Two plug-in power modules, 0.8 kg each, slide in from the rear, one above the other. This is the outer side of their cage, which stands at the box's left, seen from the front. Take x outwards from the cage's middle, y from the box's front, z from its underside.

- Modules: 73.5 wide, 40 high, centred on z 23.1 and 64.4, from y 508 in to y 323, where they must stop. The bay is 74.1 wide.
- Each module's contact card runs 11.5 further in, 65.4 wide, 10.7 below its middle. An upside-down module must not reach the socket.
- Latch barb: 8 high at the module's middle, 1.8 out, locking face at y 494.
- Power board: face at y 304, M3 screws at x 43, z 12.4, 53.7 and 79; solder pins at z 19 to 47.
- Rear post: face at y 511.2, M3 screws at x 48, z 9 and 79.
- Floor: 1 mm thick, with an M3 stud at x 45, y 343.
- Shelf tabs: 20 x 0.8, at y 340, 400 and 460, z 43.9.

4,000 a year.

Everything here hangs on one upright sheet, so I fold it from 0.8 mm galvanised steel on the brake, after punching and lancing on the turret.

Its inner face is 37.05 mm from the middle. The front and rear flanges turn outwards to x 53 and carry tapped collars for the power board and the rear post. A floor flange takes the stud, and a top flange turns inwards over the upper module. The front flange is notched from z 19 to 47 to pass the solder pins.

Two lanced stops, 10 mm high, stand 7.6 mm into the bay with their faces at y 323. They sit 10.7 mm above each module's middle. A module put in upside down brings its card to that height, where the stop overlaps the card by about 3 mm and bars it.

The latch openings end at y 494.3, which leaves the barb 0.3 mm of play. The shelf's slots are 20.2 x 1 mm.

CAD program (CadQuery, mm):

```python
"""Outer supply wall. A side of the supply cage, about the cage's middle. Here x runs inwards, so the wall stands at minus x."""

import cadquery as cq

DEPTH = 512
T, THIN = 1, 0.8  # shell sheet; cage and rear sheet
COLLAR = 1
M3_CLEAR = 3.6
PSU_W, PSU_L, PSU_H = 73.5, 185, 40  # CRPS
PSU_Y, PSU_ROWS = 508, (23.1, 64.4)  # their release tabs stand out behind the rear panel
PSU_BAY, PSU_SCREW_X, PSU_SCREW_Z = PSU_W + 0.6, 48, (9, 79)
PSU_CARD_Z = -10.7
PSU_LATCH_Y = -14
SHELF_Z, SHELF_TABS, SHELF_TAB = PSU_ROWS[1] - PSU_H / 2 - THIN - 0.1, (340, 400, 460), 20
POWER_BOARD_Y, POWER_SCREW_X = PSU_Y - PSU_L - 19, 43
POWER_SCREW_Z, POWER_NOTCH = [z + PSU_CARD_Z for z in PSU_ROWS] + [PSU_SCREW_Z[1]], (19, 47)  # a screw at each end of each socket
STUD = (-45, 343)
PSU_STOP = (10, 8)  # they also bar the card of a module that is upside down

mid, top = -(PSU_BAY + THIN) / 2, PSU_ROWS[1] + PSU_H / 2 + THIN
out = -(PSU_SCREW_X + 5)
left, right = mid - THIN / 2, mid + THIN / 2  # faces of the wall's sheet


def block(x, y, z):
    """A box between pairs of coordinates."""
    return cq.Workplane(origin=(sum(x) / 2, sum(y) / 2, sum(z) / 2)).box(
        abs(x[1] - x[0]), abs(y[1] - y[0]), abs(z[1] - z[0])
    )


def folded(sheet, along, across):
    """Round the two bends beside the wall, inside and then outside."""
    def bend(edge):
        return abs(edge.Center().x - mid) < THIN

    ends = f"<{across} or >{across}"
    sheet = sheet.edges(f"|{along}").filter(bend).edges(f"not ({ends})").fillet(THIN)
    return sheet.edges(f"|{along}").filter(bend).edges(ends).fillet(2 * THIN)


def collars(body, y, places, d, t, high):
    """Extruded and tapped holes."""
    plane = cq.Workplane("XZ", origin=(0, y, 0)).pushPoints(places)
    body = body.union(plane.circle((d + t) / 2).extrude(high))
    return body.cut(plane.circle(d / 2).extrude(3, both=True))


# wall with its front and rear flanges
front, rear = POWER_BOARD_Y, DEPTH - THIN
flanged = (
    cq.Workplane("XY", origin=(0, 0, 3.5))
    .polyline([
        (out, front), (right, front), (right, rear), (out, rear),
        (out, rear - THIN), (left, rear - THIN), (left, front + THIN), (out, front + THIN),
    ])
    .close()
    .extrude(top - 2 - 3.5)
)

# wall with its foot and upper flange
start, end = PSU_Y - PSU_L + 5, PSU_Y - 25
footed = (
    cq.Workplane("XZ", origin=(0, start, 0))
    .polyline([
        (out + 2, T), (right, T), (right, top - THIN / 2), (mid + 8, top - THIN / 2),
        (mid + 8, top + THIN / 2), (left, top + THIN / 2), (left, T + THIN), (out + 2, T + THIN),
    ])
    .close()
    .extrude(start - end)
)

wall = folded(flanged, "Z", "Y").union(folded(footed, "Y", "Z"))
wall = wall.cut(block((2 * out, 0), (POWER_BOARD_Y, POWER_BOARD_Y + 5), POWER_NOTCH))  # passes the pins of the board's outlets
wall = wall.cut(cq.Workplane(origin=(*STUD, T)).circle(M3_CLEAR / 2).extrude(3, both=True))

for z in PSU_ROWS:  # seats of the modules' latches
    wall = wall.cut(block((mid - 1, mid + 1), (PSU_Y + PSU_LATCH_Y - 7, PSU_Y + PSU_LATCH_Y + 0.3), (z - 5, z + 5)))

wall = wall.cut(
    cq.Workplane(origin=(mid, 0, SHELF_Z + THIN / 2))
    .pushPoints([(0, y) for y in SHELF_TABS])
    .box(2 * THIN, SHELF_TAB + 0.2, THIN + 0.2)
)

# tabs that are cut on three sides and turned up
wide, long = PSU_STOP
stop_y = PSU_Y - PSU_L
for z in [row - PSU_CARD_Z for row in PSU_ROWS]:
    height = (z - wide / 2, z + wide / 2)
    wall = wall.cut(block((left, right), (stop_y - THIN / 2, stop_y - THIN / 2 + long), height))
    wall = wall.union(block((left, mid + long), (stop_y - THIN, stop_y), height))

wall = collars(wall, DEPTH - 2 * THIN, [(-PSU_SCREW_X, z) for z in PSU_SCREW_Z], 3, THIN, COLLAR)
wall = collars(wall, POWER_BOARD_Y + THIN, [(-POWER_SCREW_X, z) for z in POWER_SCREW_Z], 3, THIN, -COLLAR)

result = wall
```
